A plate is wanted for each end of a ten-pole magnet rotor. It closes the magnets in endwise and gives the balancing bench metal to remove. The rotor turns at up to 4,500 rpm.

Measured from the shaft's axis: the shaft's knurl is 23.06 across. The core is 41 across. The magnets lie round the core and reach a radius of 23.2, and the stator's bore has a radius of 24. At one end of the core five pegs, 2 across and 0.25 high, stand out at radius 16, 72 degrees apart, and the plate there also rests against a shaft collar 26 across. Nothing stands out at the other end. The same plate must suit both ends. It must not lead flux from one magnet to the next.

Yearly need: 60,000.

The plate lies across the ends of north and south poles side by side, so ordinary steel would short them. I use stainless 304, blanked from 1 mm strip.

At 46 across it covers the magnets to within 0.2 mm of their outside and keeps 1 mm from the stator's bore. The 23.1 bore slides over the knurl with 0.04 to spare, since the plate is bonded to the core and needs no press fit.

Five 2.6 mm holes clear the pegs by 0.3 all round, so the plate lies flat at the pegged end. At the flat end they do no harm, and one blanking die serves both. Every 0.1 g taken off near the rim, at a radius of 21, corrects 2.1 g mm.

The part in build123d (millimetres):

```python
"""Balance plate. Its holes clear the pegs of the core's last sheet."""

import math
from build123d import *

POLES = 10
ROTOR_LOCKS, ROTOR_LOCK_R, ROTOR_LOCK_D = 5, 16, 2
BALANCE_D = 46
BALANCE_BORE = 23.1
BALANCE_T = 1


def polar(radius, degrees):
    return radius * math.cos(math.radians(degrees)), radius * math.sin(math.radians(degrees))


ROTOR_LOCK_PLACES = [polar(ROTOR_LOCK_R, 360 / ROTOR_LOCKS * k + 180 / POLES) for k in range(ROTOR_LOCKS)]


def ring(outside, bore, high):
    with BuildPart() as part:
        with BuildSketch():
            Circle(outside / 2)
            Circle(bore / 2, mode=Mode.SUBTRACT)
        extrude(amount=high)
    return part.part


with BuildPart() as plate:
    add(ring(BALANCE_D, BALANCE_BORE, BALANCE_T))
    with Locations(*ROTOR_LOCK_PLACES):
        Hole(ROTOR_LOCK_D / 2 + 0.3)

result = plate.part
```
